This fixed foot of a robot's cycloidal reducer bolts down through nine M12 on a 145 mm circle, at 60, 180 and 300 degrees and 20 either side, with a 106 mm recess 11 deep for the base's spigot and six M5 for a cable liner on 84 mm. Measured up from the output face, a 200 mm seal lip runs at 9 mm, a 182 mm bore main bearing sits from 12.2 to 31.7, and three 35 mm crank bearing cups stand on 18.45 at 70.875 mm radius, at 0, 120 and 240 degrees. An end plate lies at 56.5, located by 8 mm dowels on 138 mm at 60, 180 and 300 degrees and held by M10 screws 18 degrees either side of them on 143 mm; it brings in half of a rare 4,900 N m at 69 mm height, past two discs swinging 1.5 mm with 32 mm wide windows on 71 mm radius, and we need 400 a year.

The foot must carry torque up past the moving discs without twisting the crank bearings out of line. I cast flange and three pillars in one piece of ductile iron, which leaves a single joint, at the end plate.

Each pillar is an arc 26 mm wide at its foot, with 1.5 degrees of draft and a 3 mm fillet. At full swing it clears the window by about 1.5 mm. Half the stop torque puts 2,450 / (3 x 0.071) = 11.5 kN on each pillar; 39 mm above the deck, that bends it to under 25 MPa.

The M10 threads from above and the M12 from below lie almost in line, so their depths leave 3.3 mm of iron between the drill points. Pockets 29 mm wide under the cups hold grease. The cup seats are bored and ground in line with the end plate bolted on, within a 0.012 mm zone, and the dowel holes are reamed through both.

The model, in CadQuery:

```python
"""Carrier. The output flange with its three pillars"""

import math
import cadquery as cq

CASE_H = 72.5
CASE_Z = 1.5  # the output flange stands this far out of the case
DISC_T = 12
DISC_PLAY = 0.1
BELT_H = 2 * DISC_T + 3 * DISC_PLAY
MODULE = 1.75
PLANET_TEETH = 33
SUN_TEETH = 48
CRANKS = 3
CRANK_R = MODULE * (SUN_TEETH + PLANET_TEETH) / 2
CRANK_ANGLES = [360 / CRANKS * k for k in range(CRANKS)]
MAIN_BORE = 182
MAIN_OUTER_W = 18
MAIN_INNER_W = 19.5
SEAL_D = 200
SEAL_NOSE_D, SEAL_NOSE_ANGLE = 193, 25  # lead-in for the lip, DIN 3760
SEAL_NOSE_H = (SEAL_D - SEAL_NOSE_D) / 2 / math.tan(math.radians(SEAL_NOSE_ANGLE))
CASE_TOP = CASE_Z + CASE_H
BELT_TOP = CASE_TOP - MAIN_OUTER_W
BELT_Z = BELT_TOP - BELT_H
PLATE_Z = BELT_TOP + 0.5
FLANGE_H = BELT_Z - MAIN_INNER_W
DECK_Z = BELT_Z - 2.2  # left as cast, like the sides of the pillars
CARRIER_BORE = 73
OUTPUT_PILOT_D, OUTPUT_PILOT_H = 106, 11  # H7
WELL_D, WELL_H = 101, 7.5  # grease room inside the pillars
OUTPUT_CIRCLE, OUTPUT_BOLT_D, OUTPUT_BOLT_DEPTH, OUTPUT_BOLT_STEP = 145, 12, 18, 20  # M12, three under each pillar
LINER_CIRCLE, LINER_SCREWS, LINER_SCREW_D, LINER_SCREW_DEPTH = 84, 6, 5, 6  # M5, for the host's cable liner
PILLAR_R, PILLAR_W, PILLAR_ARC, PILLAR_DRAFT, PILLAR_FILLET = 71, 26, 40, 1.5, 3
PILLAR_ANGLES = [a + 180 / CRANKS for a in CRANK_ANGLES]
OUTPUT_ANGLES = [a + k * OUTPUT_BOLT_STEP for a in PILLAR_ANGLES for k in (-1, 0, 1)]
SCREW_CIRCLE, SCREW_SPREAD = 143, 18
SCREW_ANGLES = [a + side * SCREW_SPREAD for a in PILLAR_ANGLES for side in (-1, 1)]
SCREW_D = 10
SCREW_DEPTH = 22
DOWEL_CIRCLE = 138
DOWEL_D = 8
DOWEL_DEPTH = 14
TAPER_OD = 35
TAPER_T = 11.75
WASHER_T = 1.5
CUP_Z = BELT_Z - WASHER_T - TAPER_T
CUP_RELIEF_D, CUP_RELIEF_H = 29, 11  # grease room under the bearing
MAIN_SEAT_D = MAIN_BORE + 0.03  # m5
CUP_SEAT_D = TAPER_OD - 0.02  # N6 in carrier and end plate: play round a cup would be backlash at the output
DOWEL_HOLE_D = DOWEL_D - 0.01  # N7, reamed through end plate and pillar together
EDGE = 0.5
LEAD = 1
MOUTH = 0.3  # at tapped and reamed holes
RELIEF_W, RELIEF_H = 1.1, 0.25  # run-out groove at a ground shoulder
PITCHES = {5: 0.8, 10: 1.5, 12: 1.75}
DRILL_POINT = 140


def polar(radius, angle):
    return radius * math.cos(math.radians(angle)), radius * math.sin(math.radians(angle))


def on_circle(diameter, angles, z=0):
    return [(*polar(diameter / 2, angle), z) for angle in angles]


def half_section(*corners):
    """The section of a turned piece from its corners: (diameter, z), or (diameter, z, chamfer)."""
    points = [cq.Vector(d / 2, z, 0) for d, z, *_ in corners]
    outline = []
    for k, (_, _, *size) in enumerate(corners):
        point = points[k]
        if size:
            for neighbour in (points[k - 1], points[(k + 1) % len(points)]):
                outline.append(point + (neighbour - point).normalized() * size[0])
        else:
            outline.append(point)
    return cq.Workplane("XZ").polyline(outline).close()


def relief(d, z, way, inside=False):
    """The corners of a run-out groove in the diameter d, from the shoulder at z, up (1) or down (-1)."""
    floor = d + 2 * RELIEF_H * (1 if inside else -1)
    return [(floor, z), (floor, z + way * RELIEF_W), (d, z + way * RELIEF_W)]


def drilled_depth(size, depth):
    """A tap's hole goes three pitches past its thread."""
    return depth + 3 * PITCHES[size]


def blind_hole(d, depth, core_d, core_depth):
    """A hole down from z = 0 with a chamfered mouth: d wide to depth, then the drill's hole and point."""
    point = core_d / 2 / math.tan(math.radians(DRILL_POINT / 2))
    return half_section(
        (0, 0), (d + 2 * MOUTH, 0), (d, -MOUTH), (d, -depth), (core_d, -depth), (core_d, -core_depth), (0, -core_depth - point)
    ).revolve(360, (0, 0), (0, 1))


def tapped_hole(size, depth):
    return blind_hole(size, depth, size - round(PITCHES[size] + 0.01, 1), drilled_depth(size, depth))


def pillar_side(top, way):
    """Half the section of a pillar, from its middle outwards (1) or inwards (-1)."""
    slope, half = math.tan(math.radians(PILLAR_DRAFT)), PILLAR_W / 2
    toe = half + PILLAR_FILLET * math.tan(math.radians(45 - PILLAR_DRAFT / 2))
    knee = DECK_Z + PILLAR_FILLET * (1 - math.sin(math.radians(PILLAR_DRAFT)))
    return (
        cq.Workplane(cq.Plane(origin=(PILLAR_R, 0, 0), xDir=(way, 0, 0), normal=(0, -way, 0)))
        .moveTo(0, DECK_Z)
        .lineTo(0, top)
        .lineTo(half - slope * (top - DECK_Z), top)
        .lineTo(half - slope * (knee - DECK_Z), knee)
        .tangentArcPoint((toe, DECK_Z), relative=False)
        .close()
    )


def pillar(top):
    """A pillar as cast, with draft and a fillet at the foot, from the deck up to top."""
    outer = pillar_side(top, 1).revolve(PILLAR_ARC, (-PILLAR_R, 0), (-PILLAR_R, 1))
    inner = pillar_side(top, -1).revolve(PILLAR_ARC, (PILLAR_R, 0), (PILLAR_R, 1))
    start = pillar_side(top, -1).revolve(180, (0, 0), (0, 1))
    end = pillar_side(top, 1).revolve(180, (0, 0), (0, 1)).rotate((0, 0, 0), (0, 0, 1), PILLAR_ARC)
    return outer.union(inner).union(start).union(end)


well = DECK_Z - WELL_H
carrier = half_section(
    (OUTPUT_PILOT_D, 0, EDGE), (SEAL_NOSE_D, 0), (SEAL_D, SEAL_NOSE_H), (SEAL_D, FLANGE_H, EDGE), *relief(MAIN_SEAT_D, FLANGE_H, 1), (MAIN_SEAT_D, DECK_Z, LEAD),
    (WELL_D, DECK_Z, EDGE), (WELL_D, well), (CARRIER_BORE, well, LEAD), (CARRIER_BORE, OUTPUT_PILOT_H, LEAD), (OUTPUT_PILOT_D, OUTPUT_PILOT_H)
).revolve(360, (0, 0), (0, 1))

cast_pillar = pillar(PLATE_Z)
for angle in PILLAR_ANGLES:
    carrier = carrier.union(cast_pillar.rotate((0, 0, 0), (0, 0, 1), angle - PILLAR_ARC / 2))

# seats of the lower cups
carrier = (
    carrier.copyWorkplane(cq.Workplane("XY", origin=(0, 0, DECK_Z)))
    .pushPoints(on_circle(2 * CRANK_R, CRANK_ANGLES))
    .cskHole(CUP_SEAT_D, CUP_SEAT_D + 2 * EDGE, 90, DECK_Z - CUP_Z)
    .pushPoints(on_circle(2 * CRANK_R, CRANK_ANGLES))
    .hole(CUP_RELIEF_D, DECK_Z - CUP_Z + CUP_RELIEF_H)
)

screw_hole, dowel_hole = tapped_hole(SCREW_D, SCREW_DEPTH), blind_hole(DOWEL_HOLE_D, DOWEL_DEPTH + 1, DOWEL_D - 0.2, DOWEL_DEPTH + 2)
for point in on_circle(SCREW_CIRCLE, SCREW_ANGLES, PLATE_Z):
    carrier = carrier.cut(screw_hole.translate(point))
for point in on_circle(DOWEL_CIRCLE, PILLAR_ANGLES, PLATE_Z):
    carrier = carrier.cut(dowel_hole.translate(point))

output_hole = tapped_hole(OUTPUT_BOLT_D, OUTPUT_BOLT_DEPTH).rotate((0, 0, 0), (1, 0, 0), 180)
liner_hole = tapped_hole(LINER_SCREW_D, LINER_SCREW_DEPTH).rotate((0, 0, 0), (1, 0, 0), 180)
for point in on_circle(OUTPUT_CIRCLE, OUTPUT_ANGLES):
    carrier = carrier.cut(output_hole.translate(point))
for point in on_circle(LINER_CIRCLE, [360 / LINER_SCREWS * k for k in range(LINER_SCREWS)], OUTPUT_PILOT_H):
    carrier = carrier.cut(liner_hole.translate(point))

result = carrier
```
